- Design the guard ring that closes the front of a robot's forearm, where the wrist turns in it.
- Datum: a shoulder on the forearm, positions measured forward from it.
- 0 to 28 mm: a fixed spigot, 180.84 mm across. Tapped holes can be put into it.
- 28 to 48 mm: a reducer's fixed flange, 180 mm across, with screw heads in front of it to 54 mm.
- From 74 mm on: the wrist's neck, 168 mm across, which turns ±360°.
- A bought band clamp for a 194 mm pipe, 14 mm wide, grips the ring with its middle at 80 mm. It guides hoses that pull sideways with about 25 N.
- The ring goes on from the front, before the neck. Weld spatter and dust must be kept off the reducer.
- Yearly need: 300.

The band clamp fixes the outside at 194 mm, and the reducer's 180 mm flange must pass inside. A bore of 181 clears the flange by 0.5 mm all round and sits on the spigot with 0.16 mm of play. That leaves a wall of 6.5 mm.

The ring is 88 mm long, so the whole band lies on it. Its last 6 mm close in to 172 mm, 2 mm clear of the turning neck: a narrow gap against spatter that never rubs. This lip also stiffens the front edge near the band.

Fine dust would still pass a 2 mm gap. So before the ring goes on, a strip of wool felt 6 mm wide and 7 mm thick is glued into the bore against the back of the lip, from 76 to 82 mm. It fills the 6.5 mm between bore and neck, and rubs lightly on the neck. It is wool because a stray spark only chars it. To renew it, the neck has to come off.

Six M5 countersunk screws, 60° apart and 14 mm from the rear, hold it at the middle of the spigot's length. The countersinks are 3.4 mm deep, which the wall allows, and the heads lie below the surface.

The load is small, so 6061 tube is enough. It is turned in two chuckings, drilled in a jig and painted with the bore masked, since a coat of 0.08 mm there would take up all the play on the spigot. The felt is glued in after that, on the bare metal.

CAD program (build123d, mm):

```python
"""Collar."""

import math
from types import SimpleNamespace as Sizes
from typing import NamedTuple
from build123d import *

LEAD_IN = 0.5  # chamfer of seats, pilots and turned edges
DRILL_POINT = 140
TAP_DRILL = {3: 2.5, 4: 3.3, 5: 4.2, 6: 5, 8: 6.8, 10: 8.5, 12: 10.2}
CLEARANCE = {3: 3.4, 4: 4.5, 5: 5.5, 6: 6.6, 8: 9, 10: 11, 12: 13.5}
HEADS = {  # across, high, key
    "ISO4762": {3: (5.5, 3, 2.5), 4: (7, 4, 3), 5: (8.5, 5, 4), 6: (10, 6, 5), 8: (13, 8, 6), 10: (16, 10, 8), 12: (18, 12, 10)},
    "ISO7380": {4: (7.6, 2.2, 2.5), 5: (9.5, 2.75, 3), 6: (10.5, 3.3, 4), 8: (14, 4.4, 5)},
    "ISO10642": {5: (11.2, 3.1, 3)},
    "ISO4026": {4: (0, 0, 2), 5: (0, 0, 2.5), 8: (0, 0, 4), 10: (0, 0, 5)},
}


def radial(plane, r, angle, along=0):
    """A plane on a cylinder of radius r about the plane's normal, looking outward."""
    return Plane(plane.location * Rot(0, 0, angle) * Pos(r, 0, along) * Rot(0, 90, 0))


def corners(u, v):
    return [(u, v), (-u, v), (-u, -v), (u, -v)]


class Holes(NamedTuple):
    """Like holes. With thread, d is the thread's size and thread its depth; sink is a counterbore (across, deep)."""
    plane: Plane
    spots: list
    d: float
    depth: float
    thread: float = 0
    sink: tuple = ()
    cone: float = 0
    reamed: bool = False
    point: float = DRILL_POINT


class Seat(NamedTuple):
    """A round face, cleaned up to clear above the plane and leaving a pilot of island across, with bores (across, deep, is a fit) under it."""
    plane: Plane
    face: float
    bores: tuple = ()
    clear: float = 8
    island: float = 0


class Flat(NamedTuple):
    """A milled face; with corner, a pocket or slot whose corners have that radius."""
    plane: Plane
    length: float
    width: float
    clear: float = 8
    corner: float = 0


class Undercut(NamedTuple):
    """The wide part of a T-slot, so high above its floor; it runs out into a pocket at each end."""
    plane: Plane
    length: float
    width: float
    high: float


def revolved(points, plane=Plane.XY):
    """The solid that a half section (r, z) sweeps about the plane's normal."""
    points = [p for p, q in zip(points, points[1:] + points[:1]) if p != q]
    return plane.location * Solid.revolve(Face(Wire.make_polygon([(r, 0, z) for r, z in points])), 360, Axis.Z)


def hull(*discs):
    """The outline that a band takes round discs (u, v, r), given anticlockwise."""
    ways = [math.atan2(b[1] - a[1], b[0] - a[0]) - math.acos((a[2] - b[2]) / math.dist(a[:2], b[:2])) for a, b in zip(discs, discs[1:] + discs[:1])]
    on = lambda disc, t: (disc[0] + disc[2] * math.cos(t), disc[1] + disc[2] * math.sin(t), 0)
    edges = []
    for k, disc in enumerate(discs):
        t0, t1 = ways[k - 1], ways[k]
        edges += [Edge.make_three_point_arc(on(disc, t0), on(disc, t0 + (t1 - t0) % math.tau / 2), on(disc, t1)), Edge.make_line(on(disc, t1), on(discs[(k + 1) % len(discs)], t1))]
    return Wire(edges)


def oblong(length, width, r, u=0, v=0):
    return [(u + a, v + b, r) for a, b in corners(length / 2 - r, width / 2 - r)]


def prism(plane, discs, z0, z1):
    return Solid.extrude(Face(plane.offset(z0).location * hull(*discs)), plane.z_dir * (z1 - z0))


def removed(cut):
    """The solids that a feature takes away."""
    if isinstance(cut, Undercut):
        return removed(Flat(*cut))
    if isinstance(cut, Flat):
        length, width, r = cut.length, cut.width, cut.corner
        if not r:
            return [cut.plane.location * Solid.make_box(length, width, cut.clear, Plane((-length / 2, -width / 2, 0)))]
        return [prism(cut.plane, [(length / 2 - r, 0, r), (r - length / 2, 0, r)] if width == 2 * r else oblong(length, width, r), 0, cut.clear)]
    if isinstance(cut, Seat):
        if cut.island:
            return [revolved([(cut.island / 2, 0), (cut.face / 2, 0), (cut.face / 2, cut.clear), (cut.island / 2 - LEAD_IN, cut.clear), (cut.island / 2, cut.clear - LEAD_IN)], cut.plane)]
        points, z = [(0, cut.clear), (cut.face / 2, cut.clear), (cut.face / 2, 0)] if cut.face else [(0, 0)], 0
        for d, depth, fit in cut.bores:
            points += [(d / 2 + LEAD_IN, z), (d / 2, z - LEAD_IN), (d / 2, -depth)] if fit else [(d / 2, z), (d / 2, -depth)]
            z = -depth
        return [revolved(points + [(0, z)], cut.plane)]
    r, above = (TAP_DRILL[cut.d] if cut.thread else cut.d) / 2, 0.5
    points = [(0, above), (cut.d / 2, above)]
    if cut.sink:
        points = [(0, above), (cut.sink[0] / 2, above), (cut.sink[0] / 2, -cut.sink[1]), (cut.d / 2, -cut.sink[1])]
    if cut.cone:
        points = [(0, above), (cut.cone / 2 + above, above), (cut.d / 2, (cut.d - cut.cone) / 2)]
    if cut.thread:
        points += [(cut.d / 2, -cut.thread), (r, -cut.thread)]
    hole = revolved(points + [(r, -cut.depth), (0, -cut.depth - r / math.tan(math.radians(cut.point / 2)))])
    return [cut.plane.location * Pos(u, v) * hole for u, v in cut.spots]


def machine(cuts):
    """Takes the features out of the part that is being built, one by one in the order given, each pattern of holes at once."""
    for cut in cuts:
        add(removed(cut), mode=Mode.SUBTRACT)


def stepped(outside, inside=()):
    """Half section of a turned piece from its steps (across, from z, to z), with the outer corners broken. A step with two diameters is a cone."""
    ends = lambda steps: [(d / 2, z) for *ds, z0, z1 in steps for d, z in ((ds[0], z0), (ds[-1], z1))]
    points = ends(outside) + ends(inside or [(0, outside[0][-2], outside[-1][-1])])[::-1]
    points = [p for p, q in zip(points, points[1:] + points[:1]) if p != q]
    section = []
    for a, b, c in zip(points[-1:] + points, points, points[1:] + points[:1]):
        before, after = math.dist(a, b), math.dist(b, c)
        u, v = ((b[0] - a[0]) / before, (b[1] - a[1]) / before), ((c[0] - b[0]) / after, (c[1] - b[1]) / after)
        if b[0] and u[0] * v[1] - u[1] * v[0] > 0.9 and min(before, after) >= 3 * LEAD_IN:
            section += [(b[0] - u[0] * LEAD_IN, b[1] - u[1] * LEAD_IN), (b[0] + v[0] * LEAD_IN, b[1] + v[1] * LEAD_IN)]
        else:
            section.append(b)
    return section


def turn(section, plane=Plane.XY, rounds=0, sharp=(), mode=Mode.ADD):
    """Revolves a half section (r, z) about the plane's normal, into the part that is being built; its corners are rounded, but for those at the heights in sharp."""
    with BuildSketch() as half:
        add(Face(Wire.make_polygon([(r, z, 0) for r, z in section])))
        if rounds:
            fillet([v for v in half.vertices() if v.X > 0 and round(v.Y, 3) not in sharp], rounds)
    revolve((plane.location * Plane.XZ.location * half.sketch).faces(), Axis(plane.origin, plane.z_dir), mode=mode)


COLLAR = Sizes(d=194, bore=181, x0=512, x1=600, lip=172, screws_at=526, angles=(0, 60, 120, 180, 240, 300))
COLLAR_LONG = COLLAR.x1 - COLLAR.x0
HEAD_SINK = 0.5
# A felt strip, 6 wide and 7 thick, is glued into the bore behind the lip; it isn't drawn
COLLAR_RING = stepped([(COLLAR.d, 0, COLLAR_LONG)], [(COLLAR.bore, 0, COLLAR_LONG - 6), (COLLAR.lip, COLLAR_LONG - 6, COLLAR_LONG)])
COLLAR_CUTS = [Holes(radial(Plane.XY, COLLAR.d / 2, a, COLLAR.screws_at - COLLAR.x0), [(0, 0)], CLEARANCE[5], 8, cone=HEADS["ISO10642"][5][0] + 2 * HEAD_SINK) for a in COLLAR.angles]
section = COLLAR_RING
cuts = COLLAR_CUTS

with BuildPart() as piece:
    turn(section)
    machine(cuts)

result = piece.part
```
